In the nose of a small vehicle a brake unit sits on a flat steel plate, above the frame. Two of these parts in each vehicle hold the plate up, so 400 a year are needed.

- Below: two frame rails of 25 x 25 x 2 mm mild steel tube, running fore and aft, 70 mm apart between centres.
- Above: the plate, 80 mm long fore and aft and 256 mm wide, its underside 25 mm above the rails.
- The brake unit and plate weigh about 2.5 kg. The unit's working force of 680 N acts between two devices on the same plate, so it doesn't reach these parts.
- Joints are permanent. Everything is painted together afterwards.
- Bumps of several g, spray from the road.

The working force closes within the plate, so only weight and bumps remain: even at 5 g about 125 N, shared by two parts. Strength decides nothing, and the cheapest sound spacer wins.

The gap is 25 mm, exactly the height of the tube that the frame is made of. So I saw 80 mm lengths from the same 25 x 25 x 2 mm S235 stock. There is no new material to buy, and no bending or drilling.

A piece lies along each rail, flush with its sides, and runs the plate's full 80 mm. That gives long straight welds to the rail below and the plate above. Solid bar would do the same job at more than three times the weight. The ends stay open, so paint gets in and water gets out.

The part in build123d (millimetres):

```python
"""Brake bearer."""

from build123d import *

SIDES = {1: "left", -1: "right"}
ENDS = (1, -1)  # front, rear
BOTH = (1, -1)
WHEELBASE = 500
REAR_X = -255
FRONT_X = REAR_X + WHEELBASE
SKIN = 1.5
DECK_Z = 408
PAYLOAD_Y = 250
PAYLOAD_PITCH = 70
PAYLOAD_FIRST = 30
PAYLOAD_X = [e * (PAYLOAD_FIRST + PAYLOAD_PITCH * k) for e in ENDS for k in range(6)]
INNER_Y = (-100, 90)
DECK_SCREW_Y = (-220, -90, 90, 220)
SLOT_Z = 221
SLOT_PITCH = 38
BOSS_Z = (SLOT_Z, SLOT_Z + 3 * SLOT_PITCH)
BRACKET_Y = 105
BRACKET_SCREWS = 30
TUBE, TUBE_WALL, TUBE_R = 25, 2, 3
RIVET_HOLE, RIVET_HEAD, POST_HOLE, POST_ACCESS = 9, 1.5, 5.5, 10
FRAME_TOP = DECK_Z - SKIN - RIVET_HEAD
FRAME_X, FRAME_Y = 470, 295
FLOOR_Z = 125  # top of the lower rails
RAIL_Y = 100
LOW_END_HALF = 200
OUTRIGGER_END = 255
PLATE = 4
PIVOT_GAP = 72
PAN_RAIL_X = (-440, -140, 160)
PAN_NOSE_X = (245, 440)
BRAKE_PLATE = (80, 256, 5)
STRAP_X = (-18, 50)
TRAY_SCREW_X = (-400, -205, *STRAP_X)
UP = (0, 0, 1)
AHEAD = (1, 0, 0)
LEFT = (0, 1, 0)


def spot(at, z=UP, x=None):
    """A place: the piece's origin at at, its z axis along z and its x axis along x."""
    return Location(Plane(at, x_dir=x or (AHEAD if abs(Vector(z).X) < 0.9 else LEFT), z_dir=z))


def rivet_seats(above, below):
    return [spot((x, 0, k * TUBE / 2), (0, 0, k)) for k, row in zip(BOTH, (above, below)) for x in row]


def frame_tube(length, above=(), below=(), through=()):
    with BuildPart() as tube:
        with BuildSketch(Plane.YZ):
            RectangleRounded(TUBE, TUBE, TUBE_R)
            RectangleRounded(TUBE - 2 * TUBE_WALL, TUBE - 2 * TUBE_WALL, TUBE_R - TUBE_WALL, mode=Mode.SUBTRACT)
        extrude(amount=length / 2, both=True)
        for seat in rivet_seats(above, below):
            with Locations(seat):
                Hole(RIVET_HOLE / 2, 2 * TUBE_WALL)
        for x in through:
            with Locations((x, 0, 0)):
                Hole(POST_HOLE / 2, TUBE)
            with Locations((x, 0, TUBE / 2)):
                Hole(POST_ACCESS / 2, 2 * TUBE_WALL)  # the screw's head passes, and bears on the far wall
    return tube.part


BULKHEAD_X = FRONT_X - PIVOT_GAP / 2 - PLATE  # the back of the rear bulkhead
RAIL_MID, NOSE_MID = (BULKHEAD_X - FRAME_X) / 2, (BULKHEAD_X + FRAME_X) / 2
POST_Z = (FLOOR_Z + TUBE, FRAME_TOP - TUBE)
BRACKET_HOLES = [s * BRACKET_Y + k * BRACKET_SCREWS / 2 for s in SIDES for k in BOTH]
TUBES = {
    "Top rail": (2 * (FRAME_X - TUBE), PAYLOAD_X, (), ()),
    "Top end tube": (2 * FRAME_Y, DECK_SCREW_Y, (), ()),
    "Deck bearer": (2 * PAYLOAD_Y - TUBE, INNER_Y, (), ()),
    "Side stub": (FRAME_Y - PAYLOAD_Y - TUBE / 2, (), (), ()),
    "Lower rail": (BULKHEAD_X + FRAME_X, [x - RAIL_MID for x in TRAY_SCREW_X], [x - RAIL_MID for x in PAN_RAIL_X], ()),
    "Nose rail": (FRAME_X - BULKHEAD_X, (), [x - NOSE_MID for x in PAN_NOSE_X], ()),
    "Lower end tube": (2 * LOW_END_HALF, BRACKET_HOLES, (), ()),
    "Middle cross tube": (2 * RAIL_Y - TUBE, (), (), ()),
    "Outrigger": (OUTRIGGER_END - RAIL_Y - TUBE / 2, (), (), ()),
    "Brake bearer": (BRAKE_PLATE[0], (), (), ()),
    "End post": (POST_Z[1] - POST_Z[0], (), (), [z - sum(POST_Z) / 2 for z in BOSS_Z]),
}

result = frame_tube(*TUBES['Brake bearer'])
```
